A hand lever on a dividing head must withdraw a spring plunger and park it; this shaft joins the two. It turns in a 24 mm bore square to the plunger. Heights are taken from the plunger's flat: the bore's floor is 3.3 mm below it and its mouth 17 mm above. A 5 × 10 mm pin must project 3 mm at 8 mm throw to pull the plunger, against up to 186 N. A screw with a 4 mm dog tip enters from the plunger's outer side, 11 mm up, to 9.5 mm from the shaft's axis; it must retain the shaft and limit its swing to 86°. Parked, the pin stands 15° and the lever 100° round from the dog, both anticlockwise seen from the bore's mouth. The lever has a 10 mm knurled seat, 16 mm long, 29.2 mm up. Oil and chips are present. 600 a year.

One turned bar of C45, blackened, can be crank, stop and lever socket together. I make it 23.92 mm in diameter, 0.08 mm under its bore, and 37 mm long, so its top stands 20 mm out of the housing and carries the lever clear of it.

One slot does two jobs for the dog screw. It is 4.15 mm high for the 4 mm tip, so it keeps the shaft from lifting out. Its flat floor lies 5.58 mm from the axis and meets the tip after 43° either way, which gives the 86°.

The pin is pressed into a 4.97 mm hole, 7 mm deep at full size. The program draws the drilled end flat, 8 mm deep and 0.7 mm short of the slot above it. An ordinary 118° point reaches 1.4 mm further and breaks into the slot, which does no harm if the slot is milled after drilling. The lever's hole is 10 mm across and 17 mm deep, and about 3 mm of steel remains beyond its drill point. With the slot's floor as reference, the pin sits at −28° and the lever at 57°.

CAD program (OpenSCAD, mm):

```openscad
// Index shaft. X points at the floor of the dog's slot.
// Z = 0 is the shaft's lower end, 0.2 mm above the plunger's flat; LEVER_Z counts from there.
// PLUNGER_Z, PIVOT_Z and DOG_Z count from the head's rear face, 21 mm below the flat.

$fn = 96;
eps = 0.01;

PRESS = 0.03;
DOWEL_D = 5;
PLUNGER_Z = 16;
FLAT_X = 5;
CRANK_L = 10;
CRANK_IN = 3;
PIVOT_D = 24;
PIVOT_L = 37;
PIVOT_PLAY = 0.08;
PIVOT_Z = PLUNGER_Z + FLAT_X + 0.2;
THROW = 8;
PAST_CENTRE = 15;
LEVER_AT = 100;
LEVER_Z = 29;
DOG_D = 4;
DOG_SLOT = 4.15;
DOG_Z = 32;
DOG_R = 9.5;
DOG_SWING = 43;  // the dog stops the index shaft so far each way
DOG_FLOOR = DOG_R * cos(DOG_SWING) - DOG_D / 2 * sin(DOG_SWING);
LEVER_SEAT = 10;
LEVER_IN = 16;

function polar(r, angle) = [r * cos(angle), r * sin(angle)];

// A place at radius r whose Z points away from the axis.
module radial(angle, z, r = 0) {
    rotate([0, 0, angle])
        translate([r, 0, z])
            rotate([0, 90, 0])
                children();
}

module drilled(d, depth) {
    translate([0, 0, -depth])
        cylinder(d = d, h = depth + eps);
}

module reamed(d, depth) {
    drilled(d, depth);
    drilled(round(d) - 0.2, depth + 1);
}

// The half section of the shaft, chamfered at both ends.
module index_shaft_section() {
    r = (PIVOT_D - PIVOT_PLAY) / 2;
    polygon([
        [0, 0],
        [r - 0.5, 0],
        [r, 0.5],
        [r, PIVOT_L - 1.5],
        [r - 1.5, PIVOT_L],
        [0, PIVOT_L]
    ]);
}

module shaft() {
    difference() {
        rotate_extrude()
            index_shaft_section();

        // slot for the dog
        translate([DOG_FLOOR, -PIVOT_D / 2, DOG_Z - PIVOT_Z - DOG_SLOT / 2])
            cube([PIVOT_D, PIVOT_D, DOG_SLOT]);

        // crank dowel, from below
        translate(concat(polar(THROW, PAST_CENTRE - DOG_SWING), 0))
            rotate([180, 0, 0])
                reamed(DOWEL_D - PRESS, CRANK_L - CRANK_IN);

        // lever seat
        radial(LEVER_AT - DOG_SWING, LEVER_Z, PIVOT_D / 2)
            reamed(LEVER_SEAT, LEVER_IN + 1);
    }
}

shaft();
```
